Customers clamp their vacuum line to this part, the pump's inlet; we make 2,000 pumps a year. It must take KF DN 16 to ISO 2861: 30 mm outside, recess 17.2 × 2.5 mm, rim 3 mm, back at 15°. A strainer hangs from the recess, its basket 13.8 mm across and 16 mm deep.

Below, it stands in the housing's deck, the datum. There is a recess 28 mm across and 2.9 mm deep, then a step 23.2 mm across and 1.5 mm deeper for an 18 × 2 mm O-ring, then an 18 mm bore down to 8 mm.

A 3 mm thick fork, slid in from the rear along the deck, holds the part down and keeps it from turning. Its slot is 21.3 mm wide and ends square, 9.4 mm behind the axis.

A cover is lowered over the part afterwards. Its hole passes 30 mm, and it rises to 13 mm round the inlet. The line's clamp, 42 mm across, reaches 6 mm below the flange face. Inside are vacuum, water vapour and oil mist.

Stainless 304 suits a bare sealing face that meets water vapour and is clamped again and again. The part is turned from bar and passivated; only the key's flat is milled.

The flange face stands 24.1 mm above the deck. The clamp then clears the cover by about 5 mm. The bore is 14 mm, just enough for the strainer's basket, and the 18 mm neck leaves a 2 mm wall. Atmosphere puts only 0.1 × 9 / 2 = 0.45 MPa into it.

At the foot a 27.8 mm collar, 3 mm thick, sits metal to metal on the recess's floor. It stands 0.1 mm proud, so the fork presses on it and not on the deck. The O-ring beneath is squeezed from 2 to 1.5 mm. A 17.9 mm spigot inside the ring centres the part and keeps the vacuum from drawing the ring inwards.

Above the collar is a 21 mm key, as high as the fork is thick. Its flat, 9.25 mm from the axis, meets the slot's end and stops the part turning.

The part in build123d (millimetres):

```python
"""Inlet flange. Z points up from the collar's top, which is 0.1 mm above the deck; X points to the rear."""

from math import radians, tan
from build123d import *

STUB_D = 18
COLLAR_D = 28
COLLAR_T = 3
KEY_D = 21
KEY_FLAT = 9.25
FORK = (31, 38, 3)
KF_D = 30
KF_RECESS = 17.2
KF_RIM = 3
KF_FACE = 24
INLET_BORE = 14
DOWN = (0, 0, -1)
BASE = (Align.CENTER, Align.CENTER, Align.MIN)
CUT = Mode.SUBTRACT


def slope(angle):
    return tan(radians(angle))


def turned(*profile):
    """The outline (r, z) revolved about Z."""
    with BuildPart() as part:
        with BuildSketch(Plane.XZ):
            Polygon(*profile, align=None)
        revolve(axis=Axis.Z)
    return part.part


def pegs(spots, way, d, length, draft=0, mode=Mode.ADD):
    with Locations(*[Plane(spot, z_dir=way) for spot in spots]):
        if draft:
            Cone(d / 2, d / 2 - length * slope(draft), length, align=BASE, mode=mode)
        else:
            Cylinder(d / 2, length, align=BASE, mode=mode)


def holes(spots, way, d, depth, draft=0):
    pegs(spots, way, d, depth, draft, CUT)


STUB_FOOT = [(STUB_D / 2 - 0.55, -COLLAR_T - 4), (STUB_D / 2 - 0.05, -COLLAR_T - 3), (STUB_D / 2 - 0.05, -COLLAR_T),
             (COLLAR_D / 2 - 0.1, -COLLAR_T), (COLLAR_D / 2 - 0.1, 0), (KEY_D / 2, 0), (KEY_D / 2, FORK[2])]
KF_BACK = KF_RIM + (KF_D - STUB_D) / 2 * slope(15)


def key_flat(turn=0):
    with Locations(Rot(0, 0, turn) * Pos(KEY_FLAT + 2, 0)):
        Box(4, KEY_D, FORK[2], align=BASE, mode=CUT)


with BuildPart() as flange:
    add(turned((0, STUB_FOOT[0][1]), *STUB_FOOT, (STUB_D / 2, FORK[2]), (STUB_D / 2, KF_FACE - KF_BACK), (KF_D / 2, KF_FACE - KF_RIM),
               (KF_D / 2, KF_FACE), (0, KF_FACE)))
    key_flat()
    Hole(INLET_BORE / 2)
    holes([(0, 0, KF_FACE)], DOWN, KF_RECESS, 2.5)

result = flange.part
```
